At the back of a robot joint, a cover protects the circuit board and carries off the heat of its six transistors, 1.2 W together at rated load. Heights run rearward from its seating rim. The board is 58 mm across, with its top at 2.5 mm; the transistors stand in a row 34 mm long, 13.2 mm from the axis toward the cable side, and reach 3.5 mm. A soft heat pad, 6 × 35 × 2 mm, goes on them and wants 0.4 mm of squeeze. The side-entry socket is 13.6 mm wide, lies from 2.5 to 7.5 mm high and ends 35.1 mm from the axis. Under it a tongue of the housing, 13.6 mm wide, 2.3 mm high and from 29.4 to 31.3 mm from the axis, closes the gap down to the rim. Lands of 59.4 mm diameter centre the rim, and four M2 cap screws hold it at 29 mm radius, at 45° and every 90°. The joint's nominal height of 36.5 mm leaves 8.7 mm for the cover behind the rim. Indoor dust and knocks; 20,000 a year.

The socket sets the height: its top at 7.5 mm, 0.2 mm of play and 1 mm of roof make 8.7 mm, which is all that the joint's nominal height leaves. Elsewhere the roof is 1.2 mm and the wall 1.3 to 1.4 mm.

The transistors' heat needs a metal path, so I die-cast the cover in A380 and paint it. A land hangs 2.4 mm down from the ceiling over the transistor row. It stops 1.6 mm above them and squeezes the 2 mm pad by the 0.4 mm that it wants.

Everything is cast to size, with screw holes cored as well, so no cutting follows. That asks for draft everywhere: 1.5° outside and in the socket's window, 2° or more elsewhere inside and 3° on the socket's surround, where the dies shut on each other. The screw heads sit in four pockets, 4.6 mm wide at the top and open to the side, on a floor 2.2 mm thick. The 59.8 mm inside diameter at the rim leaves 0.2 mm round the lands.

The part in CadQuery (millimetres):

```python
"""Cover, at its place in the joint: the seating rim lies at z = 24.8, +z runs rearward and +x toward the socket."""

import math
import cadquery as cq

HEIGHT = 36.5
REAR_Z = 24.8
EDGE = 0.2  # edge break
DRAFT = 1.5  # outside, and in the socket's window
CORE_DRAFT = 2  # die castings, inside the cover
BOSS_DRAFT = 5  # the heat land and the screw holes
SHUT_DRAFT = 3  # where the dies shut on each other
FLANGE_Z = -3
COVER_D = 62
COVER_Z = FLANGE_Z + HEIGHT
NOTCH_W = 4.6  # clears the heads of its screws as cast
NOTCH_ANGLES = [45 + 90 * k for k in range(4)]
SURROUND_W = 16  # 1 mm of wall beside the socket
SURROUND_X = 31.2
SOCKET_W = 13.6  # Amass XT30PW(2+2)-M, without its keying corners
SOCKET_H = 5
SOCKET_X = 35.1
CAST_FILLET = 0.8
BOARD_T = 1
BOARD_Z = 26.3
BOARD_TOP = BOARD_Z + BOARD_T
COVER_SCREW_CIRCLE = 29
COVER_SCREW_Z = 27
COVER_HOLE_D = 2.5
COVER_T = 1.2
COVER_BORE = 59.8
NOTCH_BOSS_W = 6.6
SOCKET_PLAY = 0.2
POWER_HOLE_X = 24.2
FET = (6, 5, 1)  # SuperSO8
FET_X = 13.2
GAP_PAD = (6, 35, 2)
GAP_PAD_SQUEEZE = 0.4
SINK_Z = BOARD_TOP + FET[2] + GAP_PAD[2] - GAP_PAD_SQUEEZE


def around(radius, z):
    """Places on a circle, each with its x pointing outward."""
    return cq.Workplane("XY", origin=(0, 0, z)).polarArray(radius, NOTCH_ANGLES[0], 360, len(NOTCH_ANGLES))


def slope(length, angle):
    return length * math.tan(math.radians(angle))


def notch_sketch(z, width):
    return around(COVER_SCREW_CIRCLE + NOTCH_W, z).slot2D(2 * NOTCH_W + width, width)


def cover_skin():
    """The cover as a solid, with the socket's surround and the pockets of its screws."""
    depth = COVER_Z - REAR_Z
    skin = (
        cq.Workplane("XY", origin=(0, 0, REAR_Z))
        .circle(COVER_D / 2 + slope(depth, DRAFT))
        .extrude(depth, taper=DRAFT)
        .faces(">Z")
        .edges()
        .fillet(EDGE)
    )
    surround = (
        cq.Workplane("XY", origin=(0, 0, REAR_Z))
        .rect(SURROUND_X + slope(depth, SHUT_DRAFT), SURROUND_W + 2 * slope(depth, SHUT_DRAFT), centered=(False, True))
        .extrude(depth, taper=SHUT_DRAFT)
    )
    pockets = notch_sketch(COVER_Z, NOTCH_W).extrude(COVER_SCREW_Z - COVER_Z, taper=DRAFT)
    return skin.union(surround).cut(pockets)


def cover_room():
    """The cover's inside, with the window for the socket."""
    ceiling = COVER_Z - COVER_T
    room = (
        cq.Workplane("XY", origin=(0, 0, REAR_Z))
        .circle(COVER_BORE / 2)
        .extrude(ceiling - REAR_Z, taper=CORE_DRAFT)
        .faces(">Z")
        .edges()
        .fillet(CAST_FILLET)
    )
    bosses = notch_sketch(ceiling, NOTCH_BOSS_W + 2 * slope(ceiling - REAR_Z, CORE_DRAFT)).extrude(
        REAR_Z - ceiling, taper=CORE_DRAFT
    )
    # the land that takes the transistors' heat
    land = (
        cq.Workplane("XY", origin=(FET_X, 0, ceiling))
        .placeSketch(cq.Sketch().rect(GAP_PAD[0] + 1, GAP_PAD[1] + 1).vertices().fillet(1))
        .extrude(SINK_Z - ceiling, taper=BOSS_DRAFT)
    )
    room = room.cut(bosses).cut(land)
    land_edges = room.faces(">Z").val().innerWires()[0].Edges()
    room = room.newObject(land_edges).fillet(CAST_FILLET)

    roof = BOARD_TOP + SOCKET_H + SOCKET_PLAY
    window = (
        cq.Workplane("XY", origin=(POWER_HOLE_X, 0, REAR_Z))
        .rect(
            SOCKET_X - POWER_HOLE_X,
            SOCKET_W + 2 * SOCKET_PLAY + 2 * slope(roof - REAR_Z, DRAFT),
            centered=(False, True),
        )
        .extrude(roof - REAR_Z, taper=DRAFT)
    )
    screw_holes = (
        around(COVER_SCREW_CIRCLE, REAR_Z)
        .circle(COVER_HOLE_D / 2 + slope(COVER_SCREW_Z - REAR_Z, BOSS_DRAFT))
        .extrude(COVER_SCREW_Z - REAR_Z, taper=BOSS_DRAFT)
    )
    return room.union(window).union(screw_holes)


result = cover_skin().cut(cover_room())
```
